This carries a rotary table's worm shaft and moves the worm out of mesh, so that the table spins freely. Datum: table's axis and body's back.

- Body bore: 40 mm, 68 mm deep from a side face 106 mm out; its axis 81.6 mm below the table's, 40 mm forward of the back.
- Worm axis in mesh: 79.9 mm below, 44.7 mm forward. The teeth overlap by 3 mm and must part by 1 mm more.
- Shaft: 20 mm steel journal, with thrust faces 40 and 150 mm out, 700 N either way. Its own O-ring, 73 mm out, keeps the oil in; beyond it the journal needs grease.
- An M8 lock screw, 30 mm above the bore's axis, clamps the part to the side face.
- Mesh depth can be reset as teeth wear.
- Shift collar, true to the shaft: 36 mm bore, 138 to 150 mm out, M6 set screw.
- Radius outside the body at most 41 mm (sight glass).
- Oil inside, coolant outside.
- 400 a year.

The bore's axis and the worm's axis lie 5 mm apart, so a round sleeve bored 5 mm off centre can do the moving. Turning it 50 degrees takes the worm back 5 x (cos 70 + cos 60) = 4.2 mm, 1.2 mm clear of the teeth. Being round, it seals with one O-ring.

It is turned from cast iron bar, in which the steel shaft can run directly. The thin side has 5 mm of wall, 3.3 mm under the O-ring groove.

A 10 mm flange has an ear with a curved slot, 8.4 mm wide. The lock screw passes through it and clamps the ear flat, which also removes end play. One end of the slot stops the swing. At the other end an M5 screw meets the lock screw's shank and sets the mesh; 4 degrees in reserve bring the worm 0.3 mm deeper.

The neck, true to the shaft, has a flat for the collar's screw.

CAD program (CadQuery, mm):

```python
"""Eccentric sleeve.

z runs outward along the body bore's axis, from 0 level with the table's axis.
x points to the worm's axis; in mesh that is 20 degrees above straight forward.
"""

from math import cos, hypot, radians, sin, tan
import cadquery as cq

CLEAR = {5: 5.5, 6: 6.6, 8: 8.4}
PLAY = 0.04
EDGE = 0.5
SEAL_W = 2.65
SEAL_DEPTH = 1.65
LEAD_IN = 1
LEAD_ANGLE = 30
LEAD_L = LEAD_IN / tan(radians(LEAD_ANGLE))
PAD_X = 106
ECCENTRIC, MESH_ANGLE, SWING, TAKE_UP = 5, 70, 50, 4  # degrees: from the offset to the wheel, out of mesh, and further in as the teeth wear
SLEEVE_D = 40
THRUST_Z, SLEEVE_SEAL_Z, SLEEVE_NECK_D, SLEEVE_FACE = 40, 92, 36, 150
SLEEVE_FLANGE_D, EAR_R, EAR_T, EAR_END, EAR_FILLET = 54, 39, 10, 15, 8  # the lock screw clamps the flange's slotted ear to the body
LOCK_R = 30
NIPPLE_Z, NIPPLE_ANGLE = 125, -50  # greases the outer journal and the thrust washer
SHAFT_D = 20
COLLAR_T = 12
SHIFT_ANGLE = 80
FLAT_DEPTH = 1
COLLAR_Z = SLEEVE_FACE - COLLAR_T
LOCK_SCREW = dict(d=8)
OFFSET = (ECCENTRIC, 0)


def polar(r, angle):
    return r * cos(radians(angle)), r * sin(radians(angle))


def level(z, centre=(0, 0)):
    return cq.Workplane("XY", origin=(*centre, z))


def radial(r, angle, z, centre=(0, 0)):
    """A place on a cylinder about z, looking outward."""
    x, y = polar(r, angle)
    origin = (centre[0] + x, centre[1] + y, z)
    return cq.Workplane(cq.Plane(origin=origin, xDir=(0, 0, -1), normal=(*polar(1, angle), 0)))


def flange():
    right, left = MESH_ANGLE, MESH_ANGLE + SWING
    corners = [polar(EAR_END, right - 90), polar(EAR_END, left + 90)]
    tips = [
        (x + dx, y + dy)
        for (x, y), (dx, dy) in zip(corners, (polar(2 * EAR_R, right), polar(2 * EAR_R, left)))
    ]
    return (
        level(PAD_X)
        .polyline([corners[0], tips[0], tips[1], corners[1]])
        .close()
        .extrude(EAR_T)
        .intersect(level(PAD_X).circle(EAR_R).extrude(EAR_T))
        .union(level(PAD_X).circle(SLEEVE_FLANGE_D / 2).extrude(EAR_T))
        .edges("|Z")
        .filter(lambda e: e.Center().y > 1 and hypot(e.Center().x, e.Center().y) < LOCK_R)
        .fillet(EAR_FILLET)
    )


def ear_slot():
    """The lock screw's shank meets the mesh screw at one end, and ends the swing at the other."""
    start, end = MESH_ANGLE - TAKE_UP, MESH_ANGLE + SWING
    middle = (start + end) / 2
    inner = LOCK_R - CLEAR[LOCK_SCREW["d"]] / 2
    outer = LOCK_R + CLEAR[LOCK_SCREW["d"]] / 2
    return (
        level(PAD_X)
        .moveTo(*polar(outer, start))
        .threePointArc(polar(outer, middle), polar(outer, end))
        .tangentArcPoint(polar(inner, end), relative=False)
        .threePointArc(polar(inner, middle), polar(inner, start))
        .tangentArcPoint(polar(outer, start), relative=False)
        .close()
        .extrude(EAR_T)
    )


journal = (
    level(THRUST_Z)
    .circle((SLEEVE_D - PLAY) / 2)
    .extrude(PAD_X - THRUST_Z)
    .faces("<Z")
    .chamfer(EDGE)
)
seal_groove = (
    level(SLEEVE_SEAL_Z)
    .circle(SLEEVE_D / 2 + 1)
    .circle(SLEEVE_D / 2 - SEAL_DEPTH)
    .extrude(SEAL_W)
)
neck = (
    level(PAD_X, OFFSET)
    .circle((SLEEVE_NECK_D - PLAY) / 2)
    .extrude(SLEEVE_FACE - PAD_X)
    .faces(">Z")
    .chamfer(EDGE)
)

# The bore has a countersunk mouth, where it enters over an O-ring.
bore = (
    cq.Workplane("XZ", origin=(*OFFSET, 0))
    .polyline([
        (0, THRUST_Z),
        (SHAFT_D / 2 + LEAD_IN, THRUST_Z),
        (SHAFT_D / 2, THRUST_Z + LEAD_L),
        (SHAFT_D / 2, SLEEVE_FACE),
        (0, SLEEVE_FACE),
    ])
    .close()
    .revolve(360, (0, 0, 0), (0, 1, 0))
)

mesh_hole = (
    radial(EAR_END, MESH_ANGLE - 90, PAD_X + EAR_T / 2, polar(LOCK_R, MESH_ANGLE))
    .circle(5 / 2)
    .extrude(-EAR_END)
)
nipple_hole = (
    radial(SLEEVE_NECK_D / 2, NIPPLE_ANGLE, NIPPLE_Z, OFFSET)
    .circle(6 / 2)
    .extrude(-SLEEVE_NECK_D / 2)
)
flat = (
    radial(SLEEVE_NECK_D / 2, SHIFT_ANGLE + 90, COLLAR_Z + COLLAR_T / 2, OFFSET)
    .rect(COLLAR_T, SLEEVE_NECK_D)
    .extrude(-FLAT_DEPTH)
)

result = (
    journal
    .cut(seal_groove)
    .union(flange())
    .cut(ear_slot())
    .union(neck)
    .cut(bore)
    .cut(mesh_hole)
    .cut(nipple_hole)
    .cut(flat)
)
```
